Please design the moving plate of a small holding brake. Springs press it against a friction ring; a coil pulls it back by 0.15 mm, and up to 0.3 mm when worn.

From the axis, on the coil's side: an inner pole from radius 8.5 to 15.5, an outer pole from 25.5 to 33.9, and six springs on radius 29.7, 60° apart from 0°, 229 N in all. On the other side: the friction ring, radius 22 to 26. Three round posts, 6.2 mm across, stand on radius 29.7 at 90°, 210° and 330°. They are ground to suit your thickness, up to 5.5 mm. Two coil leads, 1.3 mm thick, pass at x −7.05 and −4.55, y −31.2. A 15 mm shaft turns in the middle, and the housing's bore is 72 mm.

The plate passes 1.9 N m to the posts without turning. It runs dry and warm. We build 20,000 brakes a year.

The plate carries flux, slides and stays flat, so it is blanked from soft DC01 steel, ground on both faces to 4.6 mm and phosphated dry; oil would spoil the friction.

Thickness follows from the flux, which crosses from pole to pole at radius 15.5. There the plate offers 2π × 15.5 × 4.6 = 448 mm², against 528 mm² of inner pole. A much thinner plate would throttle the pull.

Three open notches, 6.35 mm wide, guide it on the posts with 0.15 mm of play. They allow about 0.3° of rotation, which I accept so that it slides freely. If one post took all the torque, it would feel 1.9 / 0.0297 = 64 N.

A fourth notch passes the leads. All four stop outside radius 26, so the whole friction ring bears. The plate is 68.8 mm across, which covers the outer pole, and its 17 mm bore clears the shaft. The notches' corners at the rim are rounded.

CAD program (FreeCAD, mm):

```python
"""Brake armature."""

import math
import FreeCAD as App
import Part
from FreeCAD import Vector

BRAKE_X = -5.8
BRAKE_R = 34
BRAKE_BORE_R = 8.5
BRAKE_CIRCLE = 29.7
LEAD_Y = 31.2
ARMATURE_T = 4.6
NOTCH_W = 6.35

Z = Vector(0, 0, 1)


def slot(centers, width):
    """A slot along x, centred on the origin, as thick as the armature."""
    x, r = centers / 2, width / 2
    wire = Part.Wire([
        Part.LineSegment(Vector(-x, -r, 0), Vector(x, -r, 0)).toShape(),
        Part.Arc(Vector(x, -r, 0), Vector(x + r, 0, 0), Vector(x, r, 0)).toShape(),
        Part.LineSegment(Vector(x, r, 0), Vector(-x, r, 0)).toShape(),
        Part.Arc(Vector(-x, r, 0), Vector(-x - r, 0, 0), Vector(-x, -r, 0)).toShape(),
    ])
    return Part.Face(wire).extrude(Vector(0, 0, ARMATURE_T))


def lead_notch():
    """The notch for the coil's leads."""
    notch = slot(6, NOTCH_W).rotated(Vector(), Z, 90)
    return notch.translated(Vector(BRAKE_X, -LEAD_Y - 3, 0))


# The disc's seam is turned to +y, where a notch removes it
armature = Part.makeCylinder(BRAKE_R + 0.4, ARMATURE_T).rotated(Vector(), Z, 90)

for angle in (90, 210, 330):
    notch = slot(6, NOTCH_W).translated(Vector(BRAKE_CIRCLE + 2.8, 0, 0))
    armature = armature.cut(notch.rotated(Vector(), Z, angle))
armature = armature.cut(lead_notch().translated(Vector(0, 2, 0)))

# Round the mouths of the notches
corners = [
    e for e in armature.Edges
    if isinstance(e.Curve, Part.Line)
    and math.hypot(e.CenterOfMass.x, e.CenterOfMass.y) > BRAKE_R
]
armature = armature.makeFillet(2.4, corners)

armature = armature.cut(Part.makeCylinder(BRAKE_BORE_R, ARMATURE_T))

result = armature
Part.show(result)
```
